The ammeter of a rack power strip stands on a base that fills 115 mm of the strip's open front. Positions are from the base's centre and the front plane. The base slides in from the end of a metal channel: mouth 42.4 mm high, ribs 38.4 mm apart from 2.15 to 3.55 mm deep, walls 41.4 mm apart behind. Noses on the walls, 17.9 to 19.0 mm from the middle and 5.45 to 7.45 mm deep, need something to hook, so that the walls can't spread.

The meter's case has a foot of 109.5 x 39.6 mm that sits 0.6 mm below the front, with a moulding scar at one end. Its four bosses, for 2.2 mm screws, are at 50.6 mm left and right, 13 mm up and down. Wiring and a transformer pass through the middle 90 x 30 mm. People draw the 1.3 kg strip out by this meter. The row can open by 0.45 mm. Make 20,000 a year.

I mould the base in PC-ABS V0, because mains leads pass through it. Slides form the 1.7 mm grooves that run on the channel's ribs. The hooks behind the ribs overlap them by 1.25 mm, over the base's full length on both sides, so they easily carry the 13 N of the strip's weight when it is drawn out by the meter.

A bay 0.6 mm deep locates the case's foot. It is 40 mm high, for 0.2 mm of play above and below, and 110.7 mm long, which leaves 0.6 mm at each end for the scar. Under it 1.4 mm of face remains, with four 2.5 mm screw holes. The opening is 94 x 33 mm.

Ties 1.2 mm thick lie between the noses and the walls. The back is cored in one bay, with a 1.4 mm web at each end. A tongue reaches 2 mm behind the left neighbour, so the seam stays shut when the row opens.

The part in FreeCAD (millimetres):

```python
"""Meter base."""

import math

import FreeCAD as App
import Part
from FreeCAD import Vector

HEIGHT = 44.4
LIP = 1
WALL = 1.5
RIB_GAP = 38.4
TIE_T = 1.2
TIE_H = 2
METER_W = 115
SEAM = 0.05
SEAM_BEVEL = 0.25
LAP, LAP_R = 2, 0.4  # a tongue behind each seam, longer than the row's end play
FACE_T = 2
SKIRT = 5.2
GROOVE = 1.7
WEB = 1.4
RUN = 0.25
DRAFT, ROOT_R = 0.6, 0.5
FACE_H = HEIGHT - 2 * (LIP + RUN)
NECK_H, HOOK_H, ROOM_H = RIB_GAP - 2 * RUN, HEIGHT - 2 * (WALL + RUN), 35  # over the grooves, over the hooks, between the skirts
SCREW_HOLE = 2.5
BAY_W, BAY_H, BAY_DEPTH = 110.7, 40, 0.6
BASE_OPENING = (94, 33)
CASE_BOSSES = [(x, y) for x in (-50.6, 50.6) for y in (-13, 13)]

X, Y, Z = Vector(1, 0, 0), Vector(0, 1, 0), Vector(0, 0, 1)


def edges_along(shape, axis):
    """The straight edges of a prism that run along an axis."""
    return [e for e in shape.Edges if abs(e.tangentAt(e.FirstParameter).dot(axis)) > 0.999]


def prism(points, direction):
    """A closed outline, extruded."""
    return Part.Face(Part.makePolygon(points + points[:1])).extrude(direction)


def rounded_plate(width, height, depth, radius):
    """A centred plate with round corners, down from the face."""
    plate = Part.makeBox(width, height, depth, Vector(-width / 2, -height / 2, -depth))
    return plate.makeFillet(radius, edges_along(plate, Z))


def module_block(width, lap=LAP):
    """What all modules start from: a face plate, grooves for the housing's ribs, ties for its noses, and a tongue behind the left neighbour."""
    length = width - SEAM
    half = length / 2
    slope = math.tan(math.radians(DRAFT))
    top = half - SKIRT * slope - SEAM_BEVEL
    shoulder = half - (SKIRT - SEAM_BEVEL) * slope
    profile = [
        (-half, -SKIRT),
        (half, -SKIRT),
        (shoulder, -SEAM_BEVEL),
        (top, 0),
        (-top, 0),
        (-shoulder, -SEAM_BEVEL),
    ]
    block = prism([Vector(x, -FACE_H / 2, z) for x, z in profile], Vector(0, FACE_H, 0))

    for y in (-FACE_H / 2, FACE_H / 2):
        groove_w = FACE_H - NECK_H
        groove = Part.makeBox(width, groove_w, GROOVE, Vector(-width / 2, y - groove_w / 2, -FACE_T - GROOVE))
        hook_w = FACE_H - HOOK_H
        hook = Part.makeBox(width, hook_w, SKIRT, Vector(-width / 2, y - hook_w / 2, -FACE_T - SKIRT))
        block = block.cut(groove).cut(hook)

    # their bevelled ends draw the walls in as the module enters
    outer = HOOK_H / 2
    inner = outer - TIE_T
    bevel = TIE_T / 2
    tie = prism(
        [
            Vector(-half, outer, -SKIRT - TIE_H),
            Vector(-half, inner + bevel, -SKIRT - TIE_H),
            Vector(-half + bevel, inner, -SKIRT - TIE_H),
            Vector(half - bevel, inner, -SKIRT - TIE_H),
            Vector(half, inner + bevel, -SKIRT - TIE_H),
            Vector(half, outer, -SKIRT - TIE_H),
        ],
        Vector(0, 0, TIE_H),
    )
    block = block.multiFuse([tie, tie.mirror(Vector(0, 0, 0), Y)]).removeSplitter()
    roots = [
        e for e in edges_along(block, X)
        if abs(e.CenterOfMass.z + SKIRT) < 0.01 and abs(abs(e.CenterOfMass.y) - inner) < 0.01
    ]
    block = block.makeFillet(LAP_R, roots)

    back = -SKIRT - RUN - WEB
    web = Part.makeBox(WEB, ROOM_H, RUN + WEB, Vector(-half, -ROOM_H / 2, back))
    tongue = Part.makeBox(WEB + lap, ROOM_H, WEB, Vector(-half - lap, -ROOM_H / 2, back))
    tongue = tongue.makeFillet(LAP_R, edges_along(tongue, Y))
    return block.fuse(web.fuse(tongue).removeSplitter()).removeSplitter()


def make_blank(width, lap=LAP):
    """Cored from behind; webs at its ends tie its two skirts."""
    depth = SKIRT - FACE_T
    inset = depth * math.tan(math.radians(DRAFT))
    radius = 2 * ROOT_R
    x = (width - SEAM) / 2 - WEB
    y = ROOM_H / 2
    cx, cy = x - radius, y - radius

    # two drafted slabs crossing, with a quarter cone in each corner
    along = prism(
        [
            Vector(-cx, -y, -SKIRT),
            Vector(-cx, y, -SKIRT),
            Vector(-cx, y - inset, -FACE_T),
            Vector(-cx, -y + inset, -FACE_T),
        ],
        Vector(2 * cx, 0, 0),
    )
    across = prism(
        [
            Vector(-x, -cy, -SKIRT),
            Vector(x, -cy, -SKIRT),
            Vector(x - inset, -cy, -FACE_T),
            Vector(-x + inset, -cy, -FACE_T),
        ],
        Vector(0, 2 * cy, 0),
    )
    corners = []
    for angle, px, py in ((0, cx, cy), (90, -cx, cy), (180, -cx, -cy), (270, cx, -cy)):
        corner = Part.makeCone(radius, radius - inset, depth, Vector(0, 0, 0), Z, 90)
        corner.Placement = App.Placement(Vector(px, py, -SKIRT), App.Rotation(Z, angle))
        corners.append(corner)
    core = along.multiFuse([across] + corners).removeSplitter()
    rim = [e for e in core.Edges if all(abs(v.Z + FACE_T) < 0.01 for v in e.Vertexes)]
    core = core.makeFillet(ROOT_R, rim)
    return module_block(width, lap).cut(core)


bay = rounded_plate(BAY_W, BAY_H, BAY_DEPTH, 1.8)
opening = rounded_plate(*BASE_OPENING, FACE_T, 2)
screw_holes = [
    Part.makeCylinder(SCREW_HOLE / 2, FACE_T, Vector(x, y, -FACE_T))
    for x, y in CASE_BOSSES
]

base = make_blank(METER_W).cut(bay).cut(opening)
for screw_hole in screw_holes:
    base = base.cut(screw_hole)

result = base.removeSplitter()
Part.show(result)
```
